The parking catch of a fall arrester turns on a rivet, which we need at 20,000 a year.

Taking the frame's front face as the datum:
- The frame is 4 mm thick behind it, with a 3.6 mm hole.
- A wave washer, 5.3 mm in the bore, lies on it and must be squeezed into a gap of 0.7 mm. This makes the friction that keeps the catch where the thumb leaves it.
- The catch comes next, 2.5 mm thick, with a 5 mm bore.

The catch swings by 185 degrees and must keep the same friction for years, however hard the rivet is set. It pushes sideways with up to 250 N. Behind the frame, nuts stand 6 mm high, and the rivet should stay below them. It is used in the rain.

If setting the rivet squeezed the washer directly, every hammer blow would change the friction. A shoulder avoids that. It is 4.85 mm thick and seats on the frame, and its length of 3.2 mm is the catch's 2.5 mm plus the 0.7 mm gap.

The tail is 3.5 mm thick and goes through the frame. Behind it the tail is upset to 5.5 mm across and 1.5 mm high, well below the nuts. It bears the side load: 250 N on 9.6 mm² is 26 MPa in shear. The load acts at the middle of the catch, 1.95 mm in front of the frame, so it also bends the tail with 490 Nmm. That is 116 MPa even without help from the shoulder's seat, and soft 304 yields at about 205 MPa.

The head is a shallow dome of 9 mm, 1.6 mm high, which reaches 2 mm beyond the catch's bore. On one side the catch's rounded edge runs close by and leaves the head 1 mm to bear on, which still holds the catch down.

Stainless 304 stands the rain and is soft enough to upset. The rivet is cold headed and passivated, and its tail is formed at assembly.

CAD program (FreeCAD, mm):

```python
"""Catch rivet. Its shoulder sets how far the wave washer is squeezed.

z = 0 is under the head, 3.2 mm in front of the frame's front face, and z points away from the frame.
CATCH_Z and RIVET_Z are levels from the frame's back.
"""

import math

import FreeCAD as App
import Part
from FreeCAD import Vector

REAR_T = 4
CATCH_T = 2.5  # thin ropes pass in front of it
PIVOT_D = 5
RIM_R = 0.4
FIT = 0.15  # comes off the shoulder, and leaves room for heading and for the catch's anodising
RIVET_HEAD_D = 9
RIVET_HEAD_RIM, RIVET_HEAD_H = 1, 1.6
RIVET_TAIL_D = 3.5
RIVET_SET_D, RIVET_SET_H = 5.5, 1.5
WASHER_GAP = 0.7
CATCH_Z = REAR_T + WASHER_GAP
RIVET_Z = CATCH_Z + CATCH_T


def rivet_steps(tail=None):
    """As set; or, with the length of plain tail that stands out behind the frame, as it comes from the header."""
    shoulder, shank, seat = (PIVOT_D - FIT) / 2, RIVET_TAIL_D / 2, REAR_T - RIVET_Z
    upset = [(shank, -RIVET_Z), (RIVET_SET_D / 2, -RIVET_Z), (RIVET_SET_D / 2, -RIVET_Z - RIVET_SET_H / 2), (shank, -RIVET_Z - RIVET_SET_H)]
    return [(shoulder, 0), (shoulder, seat), (shank, seat), *([(shank, -RIVET_Z - tail)] if tail else upset)]


tail = None
head_d = RIVET_HEAD_D
rim = RIVET_HEAD_RIM
high = RIVET_HEAD_H
steps = rivet_steps(tail)

# The crown is a sphere centred on the axis
crown_r = ((head_d / 2) ** 2 + (high - rim) ** 2) / (2 * (high - rim))
crown_mid = (head_d / 4, high - crown_r + math.sqrt(crown_r**2 - (head_d / 4) ** 2))

outline = [(head_d / 2, rim), (head_d / 2, 0), *steps, (0, steps[-1][1]), (0, high)]
points = [Vector(x, 0, z) for x, z in outline]
crown = Part.Arc(points[-1], Vector(crown_mid[0], 0, crown_mid[1]), points[0]).toShape()
profile = Part.Face(Part.Wire(Part.makePolygon(points).Edges + [crown]))
rivet = profile.revolve(Vector(0, 0, 0), Vector(0, 0, 1), 360)

rim_edges = [e for e in rivet.Edges if len(e.Vertexes) == 1 and abs(e.Vertexes[0].Z - rim) < 1e-6]
result = rivet.makeFillet(RIM_R, rim_edges)
Part.show(result)
```
